Four arms of aluminium box section, 40 mm wide, meet in a cross that carries four cameras, one over each inner corner. Each arm bears about 55 N near its tip, 216 mm from the centre, from any side as the cross turns. In each corner an anchor is needed for a tension spring that steadies the camera above: its 1 mm wire hook must hang 53 mm from the cross's centre, on the diagonal, and pulls upward with 9 to 23 N. The same part should stiffen the corner. The mount works outdoors, and sixteen pieces are needed a year.

Two jobs share one small plate. As a triangle across the corner it braces the arms against sideways load, about 11 N m at the root, and its middle lies just where the spring has to hook in.

It is laser-cut from 4 mm 6061-T6, the alloy of the tubes, so it can be welded to both. Its legs are 41 mm long. The corner itself is cut off by 8 mm, so the plate passes over the weld between the arms.

The eye is 17.5 mm from each arm's side, which puts it 53 mm from the centre. It is drilled to 3 mm, wide enough for the 1 mm hook to enter and swing. Nearly 3 mm of metal remains between the eye and the long edge, plenty for 23 N. The gussets are painted with the cross.

The model, in build123d:

```python
"""Spring gusset: x and y run along the sides of two arms from the corner where they meet, 20 mm from each arm's centre line; z = 0 is level with the arms' underside."""

from functools import cache
from math import sqrt
from build123d import *

GUSSET_NIB = 8
CROSS_W = 40
TILT_SPRING_R = 53
HOOK_EYE = 2
SPRING_GUSSET = 41
SPRING_GUSSET_T = 4
HANG = (Align.CENTER, Align.CENTER, Align.MAX)


def above(points, z):
    """Places on a face that looks up; z of each place points out of the metal."""
    return [Pos(x, y, z) for x, y in points]


def drill(places, d, depth):
    with Locations(*places):
        Cylinder(d / 2, depth, align=HANG, mode=Mode.SUBTRACT)


def outline(points, plane=Plane.XY):
    """A closed outline; a point (x, y, radius) is rounded."""
    with BuildSketch(plane) as sketch:
        with BuildLine():
            Polyline(*(p[:2] for p in points), close=True)
        make_face()
        for x, y, radius in (p for p in points if len(p) == 3):
            fillet(sketch.vertices().sort_by_distance((x, y))[0], radius)
    return sketch.sketch


def prism(points, z0, z1, mode=Mode.ADD):
    extrude(outline(points, Plane.XY.offset(z0)), amount=z1 - z0, dir=(0, 0, 1), mode=mode)


@cache
def make_spring_gusset():  # in each corner of the cross, with the eye of a tilt spring
    eye = TILT_SPRING_R / sqrt(2) - CROSS_W / 2
    with BuildPart() as gusset:
        prism([(GUSSET_NIB, 0), (SPRING_GUSSET, 0), (0, SPRING_GUSSET), (0, GUSSET_NIB)], 0, SPRING_GUSSET_T)
        drill(above([(eye, eye)], SPRING_GUSSET_T), 1.5 * HOOK_EYE, SPRING_GUSSET_T)
    return gusset.part


result = make_spring_gusset()
```
